Each terminal of a circuit breaker clamps a cable lug with an M6 screw. Something must hold the nut in place behind the copper pad and stop it from turning. Heights are from the mounting plate, other sizes from the screw's axis.

- Nut: 10 mm across flats, 5.2 mm high, its face at 22 mm against the pad. The pad rests at that height too.
- The screw's tip comes down to 10.6 mm.
- The bay's floor is at 2.5 mm. Its side walls are 17.2 mm apart at the nut and 16.9 mm at the floor.
- Lengthwise, a wall stands 6.5 mm away on one side and 8.6 mm on the other. Below 5.8 mm high, the second comes in to 6.2 mm.
- Hot gas from the arc must pass lengthwise beneath, through a way at least 12 mm wide and up to 8 mm high. At the line terminals it enters the bay higher, through an opening 11 mm wide, from 6.5 to 12 mm high.
- Near the terminals it can reach 130 °C. Flame-retardant, insulating.
- 1,200,000 a year.

The nut sits high and the gas passes low, which makes this a small table. The top is a block 16.6 × 12.6 mm, from 12.5 to 22 mm high. Two legs, 1.7 mm thick, carry it on the bay's floor and leave a way 13.2 mm wide between them.

The hexagonal pocket is 10.3 mm across flats and 5.3 mm deep, so the nut drops in freely, lies just below the face and cannot turn. The block is nearly as wide as the bay and passes the tightening torque to its walls.

Under the nut, a 6.8 mm hole clears the screw. It ends at 10 mm, in a boss that closes it at 8.8 mm. The gas passing beneath therefore does not reach the thread. At the line terminals the boss hangs before the upper part of the gas opening, but the way below it, 13.2 × 6.3 mm or 83 mm², is larger than the opening's 60 mm².

Glass-filled, flame-retardant polyamide stays stiff at 130 °C. The piece is injection moulded, parted where the legs begin, and every recess opens along the pull.

CAD program (CadQuery, mm):

```python
"""Nut keeper. Holds the nut behind the pad; the gas passes between its legs"""

from math import cos, radians
import cadquery as cq

DRAFT = 0.5
FLOOR = 2.5
PAD_FACE = 24.5
STRAP_T = 2.5
NUT_HIGH, NUT_FACE, KEEPER_HALF, KEEPER_BACK = 5.2, PAD_FACE - STRAP_T, 8.3, 12.5


def down_from(z):
    """A workplane at height z that faces down."""
    return cq.Workplane("XY", origin=(0, 0, z)).workplane(invert=True)


body = (
    cq.Workplane("XY", origin=(0, 0, KEEPER_BACK))
    .sketch()
    .rect(2 * KEEPER_HALF, 2 * 6.3)
    .vertices()
    .fillet(0.5)
    .finalize()
    .extrude(NUT_FACE - KEEPER_BACK, taper=DRAFT)
)

leg_x = (6.6 + KEEPER_HALF) / 2
legs = (
    down_from(KEEPER_BACK)
    .pushPoints([(-leg_x, 0), (leg_x, 0)])
    .rect(KEEPER_HALF - 6.6, 2 * 5.7)
    .extrude(KEEPER_BACK - FLOOR, taper=DRAFT)
)

nut = (
    down_from(NUT_FACE)
    .polygon(6, 2 * 5.15 / cos(radians(30)))
    .extrude(NUT_HIGH + 0.1, taper=DRAFT)
)

peg = down_from(KEEPER_BACK).circle(9.4 / 2).extrude(KEEPER_BACK - 8.8, taper=DRAFT)
bore = down_from(NUT_FACE).circle(6.8 / 2).extrude(NUT_FACE - 10, taper=DRAFT)

result = body.union(legs).cut(nut).union(peg).cut(bore)
```
